The torso of a hospital robot has a front and a back shell. A screw through the back shell and a frame bracket must pull the front shell home at the lower right. This part gives the front shell something for that screw to hold.

Datum: inner face of the back shell, 120 mm right of the middle, 600 mm above the floor. Right and forward are measured from there.
- Bracket: 3 mm sheet against the back shell, which leans forward by 3.5° as it rises. The M4 screw passes it 36 mm to the right and reaches 6 mm beyond.
- Front shell: begins 24 mm forward. Its side wall's inner face lies 70 mm to the right there and 63 mm another 39 mm forward, and leans inward by 5° as it rises.
- Rear corner of the back shell: 24 mm inner radius.
- Keep clear of the frame, up to 20 mm to the right.
- Load: a 100 N hand on the chest.
- 100 a year.

The bonded face has to follow a wall that curves and leans, and only a hundred are needed, so the block is printed in PA12 powder with no tool. Its bonded face is the shell's inner shape less 0.1 mm, which leaves an even bond line.

It is 30 mm high and reaches 60 mm forward from the bracket. The front 38 mm of that are bonded to the front shell: some 1,140 mm² of bond, or 0.09 MPa of shear under 100 N. The wall also lies some 30 mm outside the screw. At worst the bond takes that 3 N·m too, which adds 0.4 MPa of pull at its ends; an epoxy on roughened faces holds several MPa. The block's other 22 mm reach back to the bracket and stand 1.1 mm off the back shell. Printed PA12 strays by some 0.3 mm, so with the bond line's 0.1 mm the block could touch that shell and hold the joint open. The wider gap ends 1 mm past the joint, so that the halves close and part freely.

Toward the middle, the block starts 26 mm to the right of the datum, but only its first 20 mm of depth extends that far, since only the screw needs it. A 5 mm hole, 10 mm deep, takes a threaded M4 insert, as the screw is undone for service.

The model, in build123d:

```python
"""Lower right block. The origin is the brief's datum; x points down along the back shell, y to the right and z backward."""

import math
from functools import cache
from build123d import *

HIP_PLAN = ((98, 68, 82), (-65, 171, 27), (1500, 900, 0))
WAIST_PLAN = ((40, 112, 48), (-51, 151, 27), (800, 500, 0))
SHOULDER_PLAN = ((42, 125, 58), (-77, 178, 27), (800, 700, 0))
DECK_Z = 541
WAIST_Z = 770
SHOULDER_Z = 1172
SHELL = 3
SHEET = 3  # frame sheet, bent at a radius of one thickness
PEDESTAL_Y = 120
BRACKET_TORSO = 36
BLOCK_LEVELS, BLOCK = (600, 1110), (30, 60, 146)  # bonded blocks: height, length, inner face
BLOCK_RELIEF = (1.1, 25)  # gap to the back shell, and how far forward it runs: 1 mm past the joint
SIDES = (1, -1)
CUT = Mode.SUBTRACT
DOWN = (Align.CENTER, Align.CENTER, Align.MAX)


def facing(origin, normal, right=None):
    """A place whose z points along the normal."""
    return Location(Plane(origin=origin, z_dir=normal, x_dir=right))


def brick(x, y, z, mode=Mode.ADD):
    """A box between limits."""
    with Locations((sum(x) / 2, sum(y) / 2, sum(z) / 2)):
        Box(abs(x[1] - x[0]), abs(y[1] - y[0]), abs(z[1] - z[0]), mode=mode)


def drilled(places, d, depth):
    with Locations(*places):
        Cylinder(d / 2, depth, align=DOWN, mode=CUT)


def plan_arcs(plan, inset=0.0):
    """The plan as tangent arcs (start, middle, end), anticlockwise from the nose."""
    front, rear, (front_bow, side_bow, rear_bow) = plan
    corners = [front, rear, (rear[0], -rear[1], rear[2])] + [(front[0], -front[1], front[2])] * bool(front[1])
    spans = []
    for a, b, bow in zip(corners, corners[1:] + corners[:1], (side_bow, rear_bow, side_bow, front_bow)):
        p, q = Vector(a[:2]), Vector(b[:2])
        way, gap = (q - p).normalized(), (q - p).length
        inward = Vector(-way.Y, way.X)
        if bow:
            along = (gap**2 + (bow - a[2]) ** 2 - (bow - b[2]) ** 2) / (2 * gap)
            centre = p + way * along + inward * math.sqrt((bow - a[2]) ** 2 - along**2)
            first, last = (p - centre).normalized(), (q - centre).normalized()
            middle = centre + (first + last).normalized() * (bow - inset)
        else:
            first, last, middle = -inward, -inward, (p + q) / 2 - inward * (a[2] - inset)
        spans.append((first, last, (p + first * (a[2] - inset), middle, q + last * (b[2] - inset))))
    arcs = []
    for k, (x, y, r) in enumerate(corners):
        come, go = spans[k - 1][1], spans[k][0]
        arcs += [tuple(Vector(x, y) + way * (r - inset) for way in (come, (come + go).normalized(), go)), spans[k][2]]
    return arcs[-1:] + arcs[:-1] if front[1] else arcs


def arc_edge(start, middle, end):
    straight = ((start + end) / 2 - middle).length < 1e-6
    return Edge.make_line(start, end) if straight else Edge.make_three_point_arc(start, middle, end)


def section(plan, z, inset=0.0):
    return Face(Wire([arc_edge(*(p + Vector(0, 0, z) for p in arc)) for arc in plan_arcs(plan, inset)]))


def on_back(across, z):
    """A place on the flat back of the torso, z outward."""
    (a, low), (b, high) = (HIP, WAIST) if z < WAIST_Z else (WAIST, SHOULDER)
    x0, x1 = a[1][0] - a[1][2], b[1][0] - b[1][2]
    return facing((x0 + (x1 - x0) * (z - low) / (high - low), -across, z), (low - high, 0, x1 - x0), (0, -1, 0))


HIP = (HIP_PLAN, DECK_Z)
WAIST = (WAIST_PLAN, WAIST_Z)
SHOULDER = (SHOULDER_PLAN, SHOULDER_Z)
TORSO_BRACKETS = [on_back(-side * PEDESTAL_Y, z) * Pos(0, 0, -SHELL) * Rot(0, 0, side * 90) for z in BLOCK_LEVELS for side in SIDES]


@cache
def torso_body(wall):
    with BuildPart() as body:
        loft([section(plan, z, wall) for plan, z in (HIP, WAIST, SHOULDER)], ruled=True)
    return body.part


def torso_block(bracket):  # bonded into the front shell; takes the screw that closes the torso
    gap, reach = BLOCK_RELIEF
    with BuildPart() as relief:  # keeps the printed block off the back shell
        brick((-BLOCK[0], BLOCK[0]), (0, 100), (-reach, 0))
        add(bracket.inverse() * torso_body(SHELL + gap), mode=CUT)
    with BuildPart() as block:
        brick((-BLOCK[0] / 2, BLOCK[0] / 2), (BLOCK[2] - PEDESTAL_Y, 100), (-SHEET - BLOCK[1], -SHEET))
        brick((-BLOCK[0], BLOCK[0]), (0, BLOCK[2] - PEDESTAL_Y + 16), (-SHEET - BLOCK[1], -SHEET - 20), CUT)
        add(bracket.inverse() * torso_body(SHELL + 0.1), mode=Mode.INTERSECT)
        add(relief.part, mode=CUT)
        drilled([Pos(0, BRACKET_TORSO, -SHEET)], 5, 10)
    return block.part


@cache
def make_lower_right_block():
    return torso_block(TORSO_BRACKETS[1])


result = make_lower_right_block()
```
